On a towing robot, a turning shaft of 12 mm diameter raises two coupling pins. Each pin has an 8 mm cross pin through it, and one of these levers lifts each end. From the shaft's axis, the cross pin is 62 mm away horizontally and travels straight up from 7 to 37 mm above it.

The lever has to fit beside the pin's guide, whose surface is 27 mm from the pin's axis, while the cross pin ends at 37.5 mm. Beside each of the two outermost levers stands a bearing block of the shaft, from 35.4 mm outward. If one pin jams, the drive pushes with about 300 N, shared by its two levers. The lever must not slip on the shaft. It works under a hood, indoors, some hundred times a day. Four go into each robot, so 4,000 a year.

The cross pin moves in a straight line while the lever swings, so its distance from the shaft changes: 62.4 mm at the bottom, 72.2 mm at the top. A slot takes this up. Its end centres lie at 61.5 and 73.5 mm, and it is 8.4 mm wide for the 8 mm pin. The swing is 24 degrees.

A flat laser-cut blank does the whole job. S235 welds readily, and a weld to the shaft cannot slip or lose its angle. On the two outermost levers it goes on the side that faces the pin, as the bearing block is only 0.4 mm off the other. The hole is 12.2 mm, so the lever slides along the shaft to its place first.

At 6 mm thick it fits between 29 and 35 mm from the pin's axis: 2 mm off the guide, with 2.5 mm of cross pin showing. The outline tapers from about 23 to 19 mm and leaves some 5.5 mm beside the slot. With 150 N on it, the root sees about 20 MPa. Zinc follows the welding.

The part in CadQuery (millimetres):

```python
"""Pin lever."""

import cadquery as cq

PIN_Y = 20
CROSS_PIN_SLOT = 8.4
SHAFT_Y = 82
SHAFT_D = 12
LEVER_T = 6

LEVER_REACH = SHAFT_Y - PIN_Y

lever = (
    cq.Workplane("XY")
    .polyline([(-11, -11.5), (LEVER_REACH + 21, -9.5), (LEVER_REACH + 21, 9.5), (-11, 11.5)])
    .close()
    .extrude(LEVER_T)
    .edges("|Z").edges("<X").fillet(10.5)
    .edges("|Z").edges(">X").fillet(9)
    .faces(">Z").workplane(origin=(0, 0, 0))
    .hole(SHAFT_D + 0.2)
    .faces(">Z").workplane(origin=(LEVER_REACH + 5.5, 0, 0))
    .slot2D(12 + CROSS_PIN_SLOT, CROSS_PIN_SLOT)
    .cutThruAll()
)

result = lever
```
